A rider steers a floor scrubber by a small wheel on its console; the wheel only turns a sensor, against 0.5 N·m of drag. Heights are from the console's surface, on the shaft's axis.
- Shaft: 16 mm across, its end at 35 mm, with an M5 thread in that end. A flat 6.5 mm from the axis runs from 8 mm up to the end.
- A turning knob stands 70 mm from the axis, on an M10 shoulder screw. Its thread is in a flanged steel insert, 14 mm across and 18 mm deep, which this part must hold.
- A hand may push the knob sideways with 170 N, 46 mm above the insert.
- A trim cone with a 24.4 mm bore is bonded underneath. Its upper face lies at 20 mm, and it is 16 mm tall.
- Wet hands and detergent; nothing sharp to the grip.
- 200 a year.

The hard point is the knob, not the steering torque. 170 N at 55 mm from the middle of the insert presses about 13 MPa into the plastic round it. Glass-filled PA6 bears that, and the insert sits in a 22 mm boss as deep as the rim.

The wheel is injection moulded around the insert. Everything hollow opens downward, so the tool needs no slides. Rim, hub and three spokes are channels with walls of 3 mm. The rim is 160 mm across and 20 mm wide, which puts its middle under the knob, and one spoke runs straight to the boss. Twelve thin ribs stiffen the hub.

The bore has a flat to match the shaft. It tapers from 16.55 mm at the mouth to about 16 mm at the top, so it draws from the mould and still fits closely at the shaft's end. An M5 screw passes the 3 mm roof. A 24 mm collar below the hub centres the trim cone.

With only the rim's upper edges rounded, the wheel would be sharp to the grip, above all at the rim's lower edges, where the fingers close. Those have a radius of 1 mm, and so have the spokes' upper edges. The spokes' feet and both ends of hub and boss have bevels of 1 mm, and the lips inside the channels of rim and spokes have bevels of 0.5 mm; these leave the hand no corner sharper than 130°. The hub's own lips stay square, as the trim cone covers them. The tool parts 1 mm above the rim's foot, where the wheel is widest, so it still needs no slides. No flash is allowed on that seam.

The model, in FreeCAD:

```python
"""Hand wheel. z = 0 lies 28 mm above the console's surface; the knob stands on +x."""

import math

import FreeCAD as App
import Part
from FreeCAD import Vector

COVER_T = 3
HAND_WHEEL_D = 160
HAND_RIM = 20
HAND_PARTING = -8  # the rim's foot; the tool parts one GRIP_EDGE above it
GRIP_EDGE = 1  # radius or bevel of the edges that a hand meets
LIP_EDGE = 0.5  # bevel inside the mouths of rim and spokes
HAND_HUB_TOP = HAND_RIM / 2
SPOKE_W = 22
SPOKE_H = 15
HELM_D = 16
INSERT_D = 14
SPINNER_BOSS = 22
CLEARANCE = {3: 3.4, 4: 4.5, 4.2: 4.8, 5: 5.5, 6: 6.6, 8: 9, 10: 11}
ORIGIN = Vector(0, 0, 0)
X = Vector(1, 0, 0)
Z = Vector(0, 0, 1)

HAND_WHEEL_SCREW = (5, 12)  # diameter and length
SPINNER_AT = Vector((HAND_WHEEL_D - HAND_RIM) / 2, 0, HAND_RIM / 2)


def shape(points, y=0):
    """A polygon of (x, z) points, upright at y."""
    corners = [Vector(x, y, z) for x, z in points]
    return Part.Face(Part.makePolygon(corners + corners[:1]))


def spin(points):
    return shape(points).revolve(ORIGIN, Z, 360)


def tapered(start, end, width, height, taper):
    """A bar along x that stands on z = 0, with all four sides leaning inwards."""
    lean = height * math.tan(math.radians(taper))
    half = width / 2
    bar = Part.makeWedge(start, 0, -half, -half + lean, start + lean,
                         end, height, half, half - lean, end - lean)
    return bar.rotated(ORIGIN, X, 90)


def hand_rim(inset):
    """The rim as an upturned channel, or the room inside it."""
    r, half = (HAND_WHEEL_D - HAND_RIM) / 2, HAND_RIM / 2 - inset
    rim = spin([(r - half, HAND_PARTING), (r + half, HAND_PARTING), (r + half - 0.5, half), (r - half + 0.5, half)])
    rim = rim.makeFillet(5 - inset, [e for e in rim.Edges if e.BoundBox.ZMin > half - 0.01])
    if inset:  # the room flares at its mouth
        mouth, throat, top = half + LIP_EDGE, half - LIP_EDGE, HAND_PARTING + 2 * LIP_EDGE
        flare = spin([(r - mouth, HAND_PARTING), (r + mouth, HAND_PARTING), (r + throat, top), (r - throat, top)])
        rim = rim.fuse(flare).removeSplitter()
    else:
        rim = rim.makeFillet(GRIP_EDGE, [e for e in rim.Edges if e.BoundBox.ZMax < HAND_PARTING + 0.01])
    return rim.rotated(ORIGIN, Z, 60)


def spokes(bar):
    """Three copies of a bar around the hub, standing on the parting plane."""
    bar = bar.translated(Vector(0, 0, HAND_PARTING))
    return [bar.rotated(ORIGIN, Z, angle) for angle in (0, 120, 240)]


def spinner_boss(draft):
    boss = Part.makeCone(SPINNER_BOSS / 2 + draft, SPINNER_BOSS / 2 - draft, HAND_HUB_TOP - HAND_PARTING,
                         Vector(SPINNER_AT.x, 0, HAND_PARTING))
    return boss.makeChamfer(GRIP_EDGE, [e for e in boss.Edges if e.BoundBox.ZLength < 0.01])


def insert_body():
    # its knurl is left off
    return Part.makeCone(INSERT_D / 2, INSERT_D / 2 - 0.3, HAND_HUB_TOP - HAND_PARTING, SPINNER_AT, -Z)


def helm_shaft(roof):
    """Room for a shaft with a flat."""
    height = roof + 20
    lean = height * math.tan(math.radians(0.6))
    r = (HELM_D + 0.55) / 2
    flat = HELM_D / 2 + 0.8 - 2
    shaft = Part.makeCone(r, r - lean, height, Vector(0, 0, -20))
    beyond = shape([(flat, -20), (flat + 4, -20), (flat + 4, roof), (flat - lean, roof)], -HELM_D / 2)
    return shaft.cut(beyond.extrude(Vector(0, HELM_D, 0)))


def hand_wheel_core():
    roof = HAND_HUB_TOP - COVER_T
    hub = spin([(12, HAND_PARTING), (23, HAND_PARTING), (22, roof), (12.3, roof)])
    rib = tapered(-25, 25, 2.6, roof - HAND_PARTING, 1)
    rib = rib.rotated(ORIGIN, X, 180).translated(Vector(0, 0, roof))
    for turn in range(0, 180, 30):  # ribs of the hub
        hub = hub.cut(rib.rotated(ORIGIN, Z, turn + 15))
    end = HAND_WHEEL_D / 2 - HAND_RIM
    rooms = spokes(tapered(26, end, SPOKE_W - 2 * COVER_T, SPOKE_H - COVER_T, 3))
    # bevels the spokes' lips
    lips = spokes(tapered(26 - LIP_EDGE, end + LIP_EDGE, SPOKE_W - 2 * (COVER_T - LIP_EDGE), 2 * LIP_EDGE, 45))
    core = hand_rim(COVER_T).multiFuse([hub, helm_shaft(roof)] + rooms + lips).removeSplitter()
    return core.cut(spinner_boss(-0.3))


spoke = tapered(20, HAND_WHEEL_D / 2 - HAND_RIM + 4, SPOKE_W, SPOKE_H, 3)
# while the spokes stand alone
spoke = spoke.makeFillet(GRIP_EDGE, [e for e in spoke.Edges if e.Length > 30 and e.CenterOfMass.z > SPOKE_H - 0.01])
spoke = spoke.makeChamfer(GRIP_EDGE, [e for e in spoke.Edges if e.Length > 30 and e.CenterOfMass.z < 0.01])

hub_foot = [(26 - GRIP_EDGE, HAND_PARTING), (26, HAND_PARTING + GRIP_EDGE)]
hub_top = [(25, HAND_HUB_TOP - GRIP_EDGE), (25 - GRIP_EDGE, HAND_HUB_TOP)]
hub = spin([(0, -20), (11.7, -20), (12, HAND_PARTING), *hub_foot, *hub_top, (0, HAND_HUB_TOP)])

wheel = hand_rim(0).multiFuse(spokes(spoke) + [hub, spinner_boss(0.3)]).removeSplitter()
wheel = wheel.cut(hand_wheel_core())
screw_d, screw_length = HAND_WHEEL_SCREW
wheel = wheel.cut(Part.makeCylinder(CLEARANCE[screw_d] / 2, screw_length + 1, Vector(0, 0, HAND_HUB_TOP - screw_length)))
wheel = wheel.cut(insert_body())

result = wheel.removeSplitter()
Part.show(result)
```
